A vertical slide on a dispensing robot has its ball screw and guides open to the front. Design the cover for it.

The mounting plane is the floor of a recess in the front edge of two 12 mm thick plates, one at the top and one at the bottom. Each recess is 3 mm deep and 111.8 mm wide at its mouth, and its 5.5 mm corner radii leave 102 mm of flat floor. Each floor has two M4 threads, 24 mm either side of the centreline and at half the plate's thickness. The upper and lower pairs are 299 mm apart. The cover should run over the full thickness of both plates.

The moving saddle lies behind the cover, 1 mm behind the mounting plane. It reaches round both sides with bars whose inner faces are 54 mm from the centreline. In front, a crossbar travels up and down; the screw heads on its back come to 10.8 mm ahead of the mounting plane.

Expect splashes of adhesive, wiping, and the odd push by hand. There is one per machine, at 100 machines a year.

The cover has to live in a moving sandwich: saddle 1 mm behind, crossbar in front, bars at the sides. It can be fixed only at top and bottom, so it must be stiff along its length yet thin. I make it as a 6063-T6 extrusion, 311 mm long, which takes in the thickness of both plates.

At 102 mm wide it takes up the flat floor of the recesses and clears each bar by 3 mm. It is 5.5 mm thick over the flat middle and slopes to 2 mm at the edges. That leaves 5.3 mm to the crossbar's screw heads.

The back is hollowed up to 3 mm deep except for its edges and two lands 10 mm wide. The screws pass through these lands, so they clamp full thickness, and the lands act as ribs between top and bottom. With I about 660 mm⁴ over 299 mm, it takes roughly 80 N at mid-height to close the 1 mm gap to the saddle.

The long edges have a 0.5 mm radius, since a hand wipes along them.

CAD program (CadQuery, mm):

```python
"""Z cover."""

import cadquery as cq

CLEAR = {3: 3.4, 4: 4.5, 5: 5.5, 6: 6.6, 8: 9}
DIE_R = 0.5  # on the long edges, which a hand meets
Z_L = 287
Z_PLATE_T = 12
Z_COVER_W = 102
Z_COVER_FLAT = 72
Z_COVER_T = 5.5
Z_COVER_EDGE = 2
Z_COVER_XS = (-24, 24)


def z_cover_section():
    edge, flat = Z_COVER_W / 2, Z_COVER_FLAT / 2
    half = [
        (19, -3),
        (19, 0),
        (29, 0),
        (29, -3),
        (flat - 1, -3),
        (edge - 3, 0),
        (edge, 0),
        (edge, -Z_COVER_EDGE),
        (flat, -Z_COVER_T),
    ]
    return half + [(-x, y) for x, y in half[::-1]]


def z_cover_screws():
    return [(x, z) for x in Z_COVER_XS for z in (Z_PLATE_T / 2, -Z_L - Z_PLATE_T / 2)]


cover = (
    cq.Workplane("XY", origin=(0, 0, -Z_L - Z_PLATE_T))
    .polyline(z_cover_section())
    .close()
    .extrude(Z_L + 2 * Z_PLATE_T)
    .edges("|Z and (<X or >X)")
    .fillet(DIE_R)
    .copyWorkplane(cq.Workplane("XZ", origin=(0, -Z_COVER_T, 0)))
    .pushPoints(z_cover_screws())
    .hole(CLEAR[4], Z_COVER_T)
)

result = cover
```
